A carriage finds its zero when something on it enters a slotted light sensor near the end of its travel. Design that piece.

Positions are from the carriage's end face (ahead), the axis's centreline (across) and the rail seat (up):

- the carriage has M3 threads at 20 and 27 mm across, 16.2 mm up;
- at the end of travel the sensor's middle is 21 mm ahead and 33 mm across;
- its slot runs along the travel, is 5 mm wide, and is open upward from 9 mm, between arms that end at 18 mm;
- behind the slot, the sensor's foot and screw heads reach 6 mm up;
- if the carriage overruns, it goes 12 mm further and must hit nothing.

There is no load but the carriage's own starts and stops. The sensor must switch just before the travel ends. Three go into each of 300 machines a year.

Only a thin opaque blade is needed, square to the carriage's end. It is bent from 1 mm DC01 steel, laser cut, tumbled and zinc plated.

The foot lies flat on the carriage with two 3.4 mm holes; two screws keep it from turning. The blade is bent forward so that its middle lies 33 mm across, which leaves 2 mm to each side of the slot. It reaches 22 mm ahead, so its edge passes the sensor's middle 1 mm before the travel ends.

The strip is 5.8 mm high, from 13.3 to 19.1 mm above the rail seat. That is 4.3 mm above the slot's floor, so the blade shades the upper 4.7 mm of the slot. The height of the light beam is not given: before the flag is made, the sensor's data sheet must show the whole beam between 13.3 and 18 mm, or the blade must reach lower. In an overrun the blade runs on through the slot and passes over the sensor's foot and screws with 7 mm to spare.

The model, in CadQuery:

```python
"""Home flag."""

import cadquery as cq


def pair(half, about=0):
    return (about - half, about + half)


CLEARANCE = {3: 3.4, 4: 4.5, 5: 5.5, 6: 6.6, 8: 9.0}
SENSOR_U = 33
SENSOR_AHEAD = 21
FLAG_T, FLAG_Z, FLAG_U = 1, 16.2, (20, 27)


def make_home_flag():
    """On the carriage's end; its blade enters the sensor's slot"""
    root, high = SENSOR_U + FLAG_T / 2 - 2 * FLAG_T, pair(2.9, FLAG_Z)
    flag = (
        cq.Workplane("XY", origin=(0, 0, high[0]))
        .moveTo(0, FLAG_U[0] - 3.5)
        .lineTo(0, root)
        .tangentArcPoint((2 * FLAG_T, 2 * FLAG_T))
        .lineTo(SENSOR_AHEAD + 1, root + 2 * FLAG_T)
        .lineTo(SENSOR_AHEAD + 1, root + FLAG_T)
        .lineTo(2 * FLAG_T, root + FLAG_T)
        .tangentArcPoint((-FLAG_T, -FLAG_T))
        .lineTo(FLAG_T, FLAG_U[0] - 3.5)
        .close()
        .extrude(high[1] - high[0])
    )
    holes = (
        cq.Workplane("YZ")
        .pushPoints([(u, FLAG_Z) for u in FLAG_U])
        .circle(CLEARANCE[3] / 2)
        .extrude(FLAG_T)
    )
    return flag.cut(holes)


result = make_home_flag()
```
